This is the front half of a fixed sleeve round a robot's neck. It parts from the rear half on the plane through the neck's axis, so that it comes away with the front of the chest. Heights are from the floor, the rest from the neck's axis.

Inside it stands the neck drive, whose farthest corners reach 30.4 mm from the axis up to z 1402. Two 3 mm leads pass beside it, within 30 mm. Above, the head's side plates start at z 1438 and turn and nod with the head; the opening in the head is 74 mm wide. With the head nodded down to its limit of 20 degrees, the edge of the chin comes within 37.5 mm of the axis at z 1400. Below, it is held by the inside of a collar, an oval about 110 wide and 45 ahead of the axis at z 1372, which narrows upward.

It carries no load, but it is seen from close by. Twelve a year.

The drive's corners at 30.4 mm set the bore, and the head's 74 mm opening sets the outside. A 66 mm sleeve with a 1.8 mm wall leaves 0.8 mm inside and 4 mm to each side of the head's opening. It ends at z 1433, 5 mm under the plates that move with the head.

Toward the collar the outside swells in a curve to 78 mm, while the bore stays straight for the drive and the leads. This curve is an arc tangent to the 66 mm sleeve at z 1410. At z 1400 it stands 34.4 mm from the axis and clears the chin by 3 mm. Turned over, so that it rose upright from z 1390, it would meet the sleeve in a crease of 33 degrees and stand 37.6 mm from the axis at z 1400, where the chin would touch it at full nod. The edge that the arc leaves at z 1390 is rounded to a radius of 10 mm. The rear half's designer is asked for the same curve, as the turned one would stand 3.2 mm proud at the parting. At the foot, z 1372 to 1377, a flange reaches outward and is trimmed to the collar's own oval less a thin glue gap. That gives the bond a 5 mm high band that follows the collar round.

Laser-sintered PA12, filled and painted, makes the swelling neck and the fitted flange in one piece without a tool.

CAD program (FreeCAD, mm):

```python
"""Neck cover front. z is the height from the floor; the neck's axis stands at x = 0, y = 27, and the front is toward -y."""

import math
import FreeCAD as App
import Part
from FreeCAD import Vector

SPINE_Y = 27
NOD_Z = 1455
YOKE_HEM = [(0, 1212), (25, 1218), (70, 1234), (115, 1251), (148, 1268), (167, 1286), (186, 1312)]
KEEL, KEEL_WIDTH = 3, 36   # the crease down the chest: its height, and its width to each side
NECK_D = 66
WAIST = 965
CHEST_ROWS = [(WAIST, 97, -101, 81, -8, 2.5), (1000, 94, -99, 78, -8, 2.5), (1035, 97, -103, 79, -8, 2.5), (1080, 109, -111, 85, -5, 2.5),
              (1120, 120, -119, 93, 0, 2.45), (1155, 131, -126, 100, 6, 2.4), (1185, 141, -129, 105, 13, 2.4), (1215, 153, -122, 107, 20, 2.35),
              (1255, 166, -98, 106, 25, 2.3), (1280, 173, -78, 103, 27, 2.3), (1300, 175, -64, 100, 27, 2.3), (1322, 165, -48, 95, 27, 2.3),
              (1336, 138, -38, 91, 27, 2.2), (1351, 97, -29, 86, 27, 2.1), (1366, 61, -22, 80, 27, 2), (1385, 49, -17, 74, 27, 2), (1405, 43, -14, 70, 27, 2),
              (1440, 41, -13, 68, 27, 2)]


def row_at(rows, keys, s):
    """The row at s, on curves that pass through the given rows and never overshoot them."""
    rates = [[(v - u) / (t - r) for u, v in zip(a, b)] for a, b, r, t in zip(rows, rows[1:], keys, keys[1:])]
    slopes = [rates[0], *([2 * p * q / (p + q) if p * q > 0 else 0 for p, q in zip(a, b)] for a, b in zip(rates, rates[1:])), rates[-1]]
    k = min(max(sum(key <= s for key in keys) - 1, 0), len(rows) - 2)
    h = keys[k + 1] - keys[k]
    t = (s - keys[k]) / h
    return [(1 + 2 * t) * (1 - t) ** 2 * a + t * (1 - t) ** 2 * h * p + t * t * (3 - 2 * t) * b + t * t * (t - 1) * h * q
            for a, b, p, q in zip(rows[k], rows[k + 1], slopes[k], slopes[k + 1])]


def on_row(row, turn):
    """The point of a section at that turn from the front, in radians toward +x."""
    z, half, front, back, mid, n = row
    s, c = math.sin(turn), math.cos(turn)
    r = (abs(s) ** n + abs(c) ** n) ** (-1 / n)
    deep = (back - front) / 2 + (mid - (front + back) / 2) * r * c
    return Vector(half * r * s, mid - deep * r * c, z)


def net(rows, count, around=24, crowd=0):
    """Rings of points at even steps up a skin; crowd draws them together at the front."""
    keys = [0]
    for a, b in zip(rows, rows[1:]):
        keys.append(keys[-1] + math.hypot(b[0] - a[0], max(abs(b[i] - a[i]) for i in (1, 2, 3))))
    turns = [2 * math.pi * (k + 0.5) / around - math.pi for k in range(around)]
    turns = [t - crowd * math.sin(t) for t in turns]
    return [[on_row(row, t) for t in turns] for row in (row_at(rows, keys, keys[-1] * i / (count - 1)) for i in range(count))]


def faired(rings):
    """The net with its ripples eased out and its bulk kept."""
    for weight in (0.5, -0.5) * 8:
        rings = [rings[0], *([q + ((p + r) * 0.5 - q) * weight for p, q, r in zip(*three)] for three in zip(rings, rings[1:], rings[2:])), rings[-1]]
    return rings


def inset(rings, depth):
    """The net moved inward by depth; its end rings stay flat."""
    out, last = [], len(rings) - 1
    for i, ring in enumerate(rings):
        moved = []
        for k, p in enumerate(ring):
            normal = (ring[(k + 1) % len(ring)] - ring[k - 1]).cross(rings[min(i + 1, last)][k] - rings[max(i - 1, 0)][k])
            normal.normalize()
            level = Vector(normal.x, normal.y, 0)
            moved.append(p - normal * depth if 0 < i < last else p - level * (depth / level.dot(level)))
        out.append(moved)
    return out


def keel(p):
    """How far the crease down the middle of the chest stands out at that point."""
    grown = min(max((YOKE_HEM[0][1] - p.z) / 50, 0), 1)
    return 0 if p.y > 0 else KEEL * math.sin(grown * math.pi / 2) ** 2 * max(1 - abs(p.x) / KEEL_WIDTH, 0) ** 2


def chest_skin(depth):
    """The solid within a surface that lies depth under the chest's skin."""
    rings = [[p - Vector(0, keel(p), 0) for p in ring] for ring in faired(net(CHEST_ROWS, 29, 36, 0.5))]
    wires = []
    for ring in inset(rings, depth):
        curve = Part.BSplineCurve()
        curve.interpolate(Points=ring, PeriodicFlag=True, Parameters=[float(k) for k in range(len(ring) + 1)])
        wires.append(Part.Wire([curve.toShape()]))
    return Part.makeLoft(wires, True, False, False, 8)   # solid, not ruled, not closed, highest degree


def make_neck_cover():
    r, foot, top = NECK_D / 2, 1372, NOD_Z - 22

    def at(x, z):
        return Vector(x, SPINE_Y, z)

    # hollow, so that the chin clears it at full nod
    hollow = (6 ** 2 + 20 ** 2) / (2 * 6)
    fillet = 10
    turn = math.acos((hollow + fillet - 6) / (hollow + fillet))
    fillet_x = r + 6 - fillet
    fillet_z = 1410 - (hollow + fillet) * math.sin(turn)

    def on_fillet(a):
        return at(fillet_x + fillet * math.cos(a), fillet_z + fillet * math.sin(a))

    def on_hollow(a):
        return at(r + hollow - hollow * math.cos(a), 1410 - hollow * math.sin(a))

    lines = Part.makePolygon([at(r, 1410), at(r, top), at(r - 1.8, top), at(r - 1.8, foot), at(70, foot), at(70, foot + 5),
                              at(r + 6, foot + 5), on_fillet(0)])
    arcs = [Part.Arc(on_fillet(0), on_fillet(turn / 2), on_fillet(turn)).toShape(),
            Part.Arc(on_hollow(turn), on_hollow(turn / 2), on_hollow(0)).toShape()]
    profile = Part.Face(Part.Wire(lines.Edges + arcs))

    # half a turn, from +x by way of the front to -x
    part = profile.revolve(Vector(0, SPINE_Y, 0), Vector(0, 0, -1), 180)
    return part.common(chest_skin(2))


result = make_neck_cover()
Part.show(result)
```
